Rear plate of a wafer rotor, 2,000 rpm, in deionised water at up to 90 °C. Coordinates in mm from the axis.

- Behind it: a drive plate, 196 across, with a centring hub 32.95 across and 8 high, M5 threads on a 177.8 circle at (±88.9, 0) and (0, ±88.9), and 8 mm dowels at (57, 0) and (-55, 0).
- The M5 heads are 8.5 across and 3.5 high, on 9 x 0.6 washers. A cassette stands on the front face, so they may not protrude.
- Seven bars arrive in front, with tenons 6 wide and 3 long: 4 thick, at 45°, at (±125.5, 105.5) and (±70.7, -122.5); 6 thick, radial, at (±123.4, -31.9) and (0, 129).
- Two 9.53 mm rods, at radius 100, 22° either side of the top, are held here against 0.14 x 0.1 x 209² x 0.2 / 8 = 15 N m each.
- Rotor and load, 14 kg, hang 85 ahead.
- Nozzle tips: radius 183.4, 5 clear.
- Four M4 trim screws are needed for balancing. 150 a year.

Bars, rods and cassette all hang on this plate, so seat, bars and rods must be true to one axis. I cut a 349 mm disc by laser from 316L, then mill bore, dowel holes, mortises and seats and ream the rods' 9.5 mm bores, all in one clamping. A laser alone can't hold the rods' fit.

The rods ask for thickness, and I take 8 mm. Their 15 N m presses on the bore's edges with 6 x 15,300 / (9.5 x 8²) = 151 MPa. A 6 mm plate would see 268 MPa, over the steel's yield of about 245. The 9.5 mm bores grip the rods by 0.03 mm.

The 33 mm centre bore has 0.05 mm of play on the hub and a 1 mm lead-in. The dowel holes, at 57 and 55 mm, let the rotor seat one way round only, which keeps its balance.

The bolts' counterbores are 4.2 mm deep. Head and washer need 4.1, so the cassette stands on plain plate. The 14 kg pulls the top bolt with 137 x 85 / 177.8 = 65 N, which is little for M5.

Mortises 3.3 mm deep place the bars for welding.

The model, in CadQuery:

```python
"""Rotor back."""

from math import cos, radians, sin
import cadquery as cq

SIDES = (-1, 1)
CLEAR = {3: 3.4, 4: 4.5, 5: 5.5, 6: 6.6, 8: 9}


def polar(radius, angle, about=(0, 0)):
    return (about[0] + radius * cos(radians(angle)), about[1] + radius * sin(radians(angle)))


def circle_of(count, diameter, start=0):
    return [polar(diameter / 2, start + 360 * k / count) for k in range(count)]


ROTOR_D = 349
ROTOR_T = 8
MOUTH_R = 119
CASSETTE_FOOT = (62.5, -115)
TOP_SEAT, LOW_SEAT, RAIL_T = (118, 98), (63.2, CASSETTE_FOOT[1]), 2  # at 90 C the cassette gains 1.9 across its flanges, 1 across its feet and 1.7 in height
RIB_DEEP, RIB_T, RIB_ANGLE = 19, 4, 45  # at 2000 rpm, with a whole wall of the cassette, each bar at 45 degrees and the cassette rail welded to it bend with 100 MPa, 200 in the notches at their ends
ROD_R = 100
ROD_ANGLES = (68, 112)
ROD_D = 9.5
TIE_R = 129
TIE_T = 6
SUPPORT_ANGLES, SUPPORT_T, SUPPORT_MID = (-14.5, 194.5), 6, 8.5
TENON_W = 6
MORTISE_DEEP = 3.3
RIB_MIDDLES = [polar(2 * RAIL_T + RIB_DEEP / 2, RIB_ANGLE, (x - RAIL_T, abs(y) - RAIL_T)) for x, y in (LOW_SEAT, TOP_SEAT)]
MORTISES = [((s * x, up * y), s * up * RIB_ANGLE, RIB_T) for (x, y), up in zip(RIB_MIDDLES, SIDES) for s in SIDES]
MORTISES += [((0, TIE_R), 90, TIE_T), *((polar(MOUTH_R + SUPPORT_MID, a), a, SUPPORT_T) for a in SUPPORT_ANGLES)]
PILOT_D, PILOT_LEAD, ROTOR_BOLTS, ROTOR_DOWELS = 33, 1, circle_of(4, 177.8), [(57, 0), (-55, 0)]
BOLT_SEAT = 9.5
BOLT_SUNK = 4.2
DOWEL_HOLE = 8.2
TRIM_SCREWS = [(-119, 0), (119, 0), (0, -116), (0, 118)]


part = (
    cq.Workplane("XY")
    .circle(ROTOR_D / 2)
    .circle(PILOT_D / 2)
    .extrude(ROTOR_T)
    .faces("<Z")
    .edges(cq.selectors.RadiusNthSelector(0))
    .chamfer(PILOT_LEAD)
)

part = (
    part.faces(">Z")
    .workplane(origin=(0, 0, 0))
    .pushPoints(ROTOR_BOLTS)
    .cboreHole(CLEAR[5], BOLT_SEAT, BOLT_SUNK)
    .pushPoints(ROTOR_DOWELS)
    .hole(DOWEL_HOLE)
    .pushPoints(TRIM_SCREWS)
    .hole(4)
    .pushPoints([polar(ROD_R, a) for a in ROD_ANGLES])
    .hole(ROD_D)
)

for place, angle, thick in MORTISES:
    part = (
        part.faces(">Z")
        .workplane(origin=(0, 0, 0))
        .pushPoints([place])
        .slot2D(TENON_W + thick - 0.7, thick + 0.1, angle)
        .cutBlind(-MORTISE_DEEP)
    )

result = part
```
